- Needed: 60 a year, one for each battery hatch on a survey boat's hulls.
- It seals a flat lid against a frame to IP67, so against 1 m of water (0.01 MPa).
- Datum: the middle of the opening, which is 324 x 112 with 8 mm corners.
- It lies in a groove that starts 2 mm outside the opening, is 15 wide and 3.6 deep, and follows the opening's corners. The gasket is glued to the groove's floor, as nothing else keeps it in the middle.
- The lid closes hard onto the frame's face, level with the top of the groove.
- Lid, hinges and latch together can press on it with 200 N at most.
- Opened for every battery change; sun, salt and cold.

With only 200 N for a ring over 900 mm long, solid rubber is too stiff. I use closed-cell EPDM sponge, which stands up to sun and salt.

It is 5 thick in a 3.6 groove, so the lid squeezes it by 1.4, or 28%, and the frame's face stops it going further. A soft grade presses back with about 0.05 MPa there, five times the water's pressure. The ring's centreline is 918 long; at 4 wide it needs 918 x 4 x 0.05 = 184 N. At 6 wide it would need 275 and the lid would not close.

It runs along the middle of the groove, with 5.5 free on both sides to bulge into. It is cut by laser as one closed ring from sheet, so there is no joint to leak, and no die to buy.

The model, in build123d:

```python
"""Hatch gasket."""

from build123d import *

OPENING_L, OPENING_W, OPENING_R = 324, 112, 8
GROOVE_FROM = 2
GROOVE_W = 15
HATCH_GASKET_W = 4
HATCH_GASKET_T = 5


def round_opening(grow):
    return RectangleRounded(OPENING_L + 2 * grow, OPENING_W + 2 * grow, OPENING_R + grow, mode=Mode.PRIVATE)


with BuildPart() as gasket:
    with BuildSketch():
        add(round_opening(GROOVE_FROM + (GROOVE_W + HATCH_GASKET_W) / 2))
        add(round_opening(GROOVE_FROM + (GROOVE_W - HATCH_GASKET_W) / 2), mode=Mode.SUBTRACT)
    extrude(amount=HATCH_GASKET_T)

result = gasket.part
```
